Design the shaft about which the thigh link of a leg support swings. It ties a lever at the waist to a gear and a crank. Positions run outward from the link's back face.

- Lever: 10 mm square socket, −29.1 to −10.
- Two 12 × 24 × 6 bearings in the link: −8 to −2 and 12 to 18. Spacers with 12.1 mm bores stand between lever and inner ring, −10 to −8, and between the inner rings, −2 to 12.
- Gear: 10 mm bore in a web from 24 to 31, with two 5.1 mm holes, 22 mm apart. Behind the web it is hollow, 31.2 mm across, and 44 mm across below 19.
- Crank hub: 8 mm square, 68 to 73. Both squares are in line with the crank; the gear's holes lie 58 degrees anticlockwise from it, seen from outside.

Lever and hub must be clamped endwise by screws, and the gear must come off outward. The gear brings 15 N m to the lever. The crank's rod pulls sideways with 232 N at 65, and so turns the crank with 6 N m against the gear's torque. Damp air; five a year.

Lever, bearings, spacers, gear and hub sit on one axis, under torque at both ends and a side pull at the outer one. I turn the shaft in one piece from 7075 bar, 101 mm long, and mill a square on each end.

The journal is 11.99 mm. A 15.5 mm shoulder touches only the outer bearing's inner ring. Next comes a flange 31 mm across and 5 mm thick, which fits the gear's hollow and holds two pressed-in 5 mm drive pins. The gear slides on over a 9.97 mm stem and is kept by a circlip in a 9.6 mm groove.

The rod's pull bends the stem most at the flange: 232 N × 41 mm over 97 mm³ is about 98 MPa. The crank's 6 N m add 31 MPa of shear there, which makes about 111 MPa in all (von Mises). The outer square, taken as an 8 mm round with its thread hole, sees about 70 MPa of shear from them. The inner square, taken as a 10 mm round with its thread hole, sees about 80 MPa of shear at 15 N m. All are low for 7075.

Each end has an M5 thread. The shaft stops 0.8 mm short in the lever and 0.3 mm short in the hub, so the screws clamp those parts and not the shaft's end. The inner screw presses lever, spacers and inner rings against the shoulder.

CAD program (CadQuery, mm):

```python
"""Hip shaft."""

import cadquery as cq

CRANK_ANGLE = 159  # from forward: the crank points back and up
PLATE_T = 9
GAP = 2  # between pieces that swing past each other
JOINT_GEAR_T = 17
DRIVE_PIN_R = 11
DRIVE_PIN_D = 5
DRIVE_PIN_SEAT = DRIVE_PIN_D - 0.02  # a press fit in the shaft's flange
HIP_PIN_ANGLE = 37
PIVOT_BEARING, PIVOT_SPAN = (12, 24, 6), 20  # 6901
JOURNAL_D = PIVOT_BEARING[0] - 0.01
FLANGE_T = 8
BARREL_L = PIVOT_SPAN + PIVOT_BEARING[2] - FLANGE_T
SHOULDER_D, SHOULDER_L = 15.5, 1
SHAFT_FLANGE_D, SHAFT_FLANGE_T = 31, 5
SHAFT_D = 10
CRANK_SQUARE, HIP_SQUARE = 8, 10
SHAFT_TAP_L, SHAFT_DRILL_L = 12.5, 14.5  # M5 in both ends
CRANK_DRAW, STACK_DRAW = 0.3, 0.8  # the shaft ends short in hub and lever, so that the screws clamp them
THRUST_WASHER, LEVER_PLAY = (20.2, 30, 1), 0.1
CRANK_HUB_T = 5
FRAME_T = 12
DROP_T = 6
BLOCK_TOP = DROP_T + FRAME_T
INNER_Z = -FLANGE_T - GAP  # the lever's outer face
DROP_Z = INNER_Z - BLOCK_TOP
HIP_BACK_Z = DROP_Z - THRUST_WASHER[2] - LEVER_PLAY
GEAR_Z = PLATE_T + 5  # the gear's back
SHAFT_FLANGE_Z = BARREL_L + SHOULDER_L
CRANK_Z = 68  # the crank hub's back
CHAMFER = 0.5
RUN = 0.03
PITCH = {3: 0.5, 4: 0.7, 5: 0.8, 6: 1}
GEAR_CLIP = (9.6, 1, 3.3, 1.8)
CLIP_PLAY = 0.1


def turned(*outline):
    """A solid of revolution about z from (diameter, z) corners."""
    return cq.Workplane("XZ").polyline([(d / 2, z) for d, z in outline]).close().revolve(360, (0, 0), (0, 1))


def tapped_hole(d, tap_l, drill_l):
    """The room of a blind thread, down from z = 0: the thread at its major diameter, then the tap drill and its point."""
    core = d - PITCH[d]
    return turned((0, 0), (d, 0), (d, -tap_l), (core, -tap_l), (core, -drill_l), (0, -drill_l - 0.3 * core))


SHAFT_TOP = CRANK_Z + CRANK_HUB_T - CRANK_DRAW
HIP_SHAFT_END = HIP_BACK_Z + STACK_DRAW
HIP_SQUARE_TOP = INNER_Z + CHAMFER  # clear of the hip lever's face
GEAR_SEAT_Z, GEAR_CLIP_Z = SHAFT_FLANGE_Z + SHAFT_FLANGE_T, GEAR_Z + JOINT_GEAR_T


def shaft_outline(end):
    stem, groove_top = SHAFT_D - RUN, GEAR_CLIP_Z + GEAR_CLIP[1] + CLIP_PLAY
    return [(0, SHAFT_TOP), (stem, SHAFT_TOP), (stem, groove_top), (GEAR_CLIP[0], groove_top), (GEAR_CLIP[0], GEAR_CLIP_Z), (stem, GEAR_CLIP_Z),
            (stem, GEAR_SEAT_Z), (SHAFT_FLANGE_D, GEAR_SEAT_Z), (SHAFT_FLANGE_D, SHAFT_FLANGE_Z), (SHOULDER_D, SHAFT_FLANGE_Z), (SHOULDER_D, BARREL_L),
            (JOURNAL_D, BARREL_L), (JOURNAL_D, end), (0, end)]


def square_end(flats, z, length):
    """What is milled off a shaft to leave a square."""
    return cq.Workplane("XY", origin=(0, 0, z)).circle(flats).rect(flats - RUN, flats - RUN).extrude(length)


def shaft(end, pin_angle):
    """x points along the crank; z runs outward from the link's back face."""
    body = turned(*shaft_outline(end))
    body = body.faces(">Z or <Z").edges().chamfer(CHAMFER)
    body = body.edges(cq.selectors.RadiusNthSelector(-1)).edges(">Z").chamfer(CHAMFER)  # the flange's rim
    pin_holes = (
        cq.Workplane("XY", origin=(0, 0, SHAFT_FLANGE_Z))
        .polarArray(DRIVE_PIN_R, pin_angle - CRANK_ANGLE, 360, 2)
        .circle(DRIVE_PIN_SEAT / 2)
        .extrude(SHAFT_FLANGE_T)
    )
    thread = tapped_hole(5, SHAFT_TAP_L, SHAFT_DRILL_L)
    return (
        body.cut(square_end(CRANK_SQUARE, CRANK_Z, CRANK_HUB_T))
        .cut(pin_holes)
        .cut(thread.translate((0, 0, SHAFT_TOP)))
        .cut(thread.rotate((0, 0, 0), (1, 0, 0), 180).translate((0, 0, end)))
    )


result = shaft(HIP_SHAFT_END, HIP_PIN_ANGLE).cut(square_end(HIP_SQUARE, HIP_BACK_Z, HIP_SQUARE_TOP - HIP_BACK_Z))
```
